- Distributes 6 bar air inside the head of a pneumatic balancer. Whatever the valves draw must come from behind a check valve, so that a sagging supply takes no air back.
- On top, in one row: a regulator (G1/2, body 66, sweeps a radius of 51 as it is screwed in) between a relief valve (G1/4, body 32) and a brake valve (G1/4, body 44, sweeps 41).
- From below: a check valve cartridge, G1/2. Its inlet lies 28 above the lower face, and its 18 nose seals from 40 to 58 above it.
- At the ends: supply elbow G1/2, which needs 30 of room, with a G1/4 blanking plug above it, and a G1/4 branch at the other end.
- On the rear: a G1/4 monitor that senses the supply ahead of the check valve.
- In front: a flat wall with two M6 threads, 140 apart.
- The room is 274 wide.
- 60 a year.

Two long galleries do the job, one above the other: supply at 28, level with the cartridge's inlet, and held air at 74, beyond its nose. An 18 bore, reamed up from below, joins them and is the cartridge's seat. Below the seat, the thread's 19 core bore runs on to 38 and tapers to 18 at 20 degrees a side, to lead in the nose's seal; the taper ends at 39.4, just short of the seal's 40. With a core bore that stops at 22, the seal would have to pass a square step there and then the supply gallery's sharp edge, up to 37.5, and could be cut.

The valves decide the length. While the regulator turns it needs 51 + 22 = 73 to the brake valve's axis, so I space them at 78. A block of 200 carries all three and leaves 37 at each end for the elbows. The ports lie 35 from the wall, which clears the regulator's 33, fitted beforehand.

Extruded 6061 bar, sawn to 60 x 200 x 100, needs no outside milling. The galleries are drilled from the ends, and the ports then run into them. The two M6 screws pass at a height of 51, between the galleries, with at least 8 of metal to either. Their heads are sunk 22, so that 50 long screws reach the wall.

CAD program (OpenSCAD, mm):

```openscad
// Valve plate.

$fn = 96;
eps = 0.01;

LEAD_IN = 0.5;
MANIFOLD = [60, 200, 100];
VALVE_PITCH = 78;
// one gallery before the check valve and one behind it
GALLERY_X = 25;
SUPPLY_GALLERY = 28;
HELD_GALLERY = 74;
CHECK_SEAT_D = 18;
MONITOR_Y = 36;
UP = [0, 0, 0];
DOWN = [180, 0, 0];
FORE = [0, 90, 0];
LEFT = [-90, 0, 0];
RIGHT = [90, 0, 0];
// G1/4 and G1/2, ISO 228
G14 = 13.16;
G12 = 20.96;
CLEARANCE = 6.6;  // M6
COUNTERBORE = 11;

function core(d) = d == G14 ? 11.8 : 19;

module reamed(at, along, d, depth) {
    r = d / 2;
    translate(at) rotate(along) rotate_extrude()
        polygon([[0, -eps], [r + LEAD_IN, -eps], [r + LEAD_IN, 0], [r, LEAD_IN], [r, depth], [0, depth]]);
}

// run: how deep the core drill goes; point: the angle of its tip, 0 for a flat end.
module tapped(at, along, d, depth, run, point = 0) {
    r = core(d) / 2;
    tip = point > 0 ? r / tan(point / 2) : 0;
    translate(at) rotate(along) rotate_extrude()
        polygon([[0, -eps], [d / 2, -eps], [d / 2, depth], [r, depth], [r, run], [0, run + tip]]);
}

// For a screw; sunk is the depth of its counterbore.
module cleared(at, along, depth, sunk) {
    translate(at) rotate(along) {
        translate([0, 0, -eps]) cylinder(d = CLEARANCE, h = depth + 2 * eps);
        translate([0, 0, -eps]) cylinder(d = COUNTERBORE, h = sunk + eps);
    }
}

module manifold_holes() {
    for (y = [-70, 70])
        cleared([0, y, (SUPPLY_GALLERY + HELD_GALLERY) / 2], FORE, MANIFOLD[0], 22);
}

module manifold_ports() {
    for (port = [[-1, G14], [0, G12], [1, G14]])
        tapped([GALLERY_X, port[0] * VALVE_PITCH, MANIFOLD[2]], DOWN, port[1], 15,
               run = MANIFOLD[2] - HELD_GALLERY + 1);
}

module manifold_ends() {
    tapped([GALLERY_X, -MANIFOLD[1] / 2, SUPPLY_GALLERY], LEFT, G12, 15,
           run = MANIFOLD[1] / 2 + MONITOR_Y + 7, point = 118);
    for (s = [1, -1])
        tapped([GALLERY_X, s * MANIFOLD[1] / 2, HELD_GALLERY], s > 0 ? RIGHT : LEFT, G14, 15,
               run = MANIFOLD[1] / 2 - 6, point = 118);
}

// the core bore clears the supply gallery's edge, and its cone leads the nose's seal into the seat
module check_port() {
    tapped([GALLERY_X, 0, 0], UP, G12, 15, run = 38, point = 40);
    reamed([GALLERY_X, 0, 0], UP, CHECK_SEAT_D, HELD_GALLERY);
}

module monitor_port() {
    tapped([0, MONITOR_Y, SUPPLY_GALLERY], FORE, G14, 12, run = GALLERY_X);
}

difference() {
    translate([0, -MANIFOLD[1] / 2, 0]) cube(MANIFOLD);
    manifold_holes();
    manifold_ports();
    manifold_ends();
    check_port();
    monitor_port();
}
```
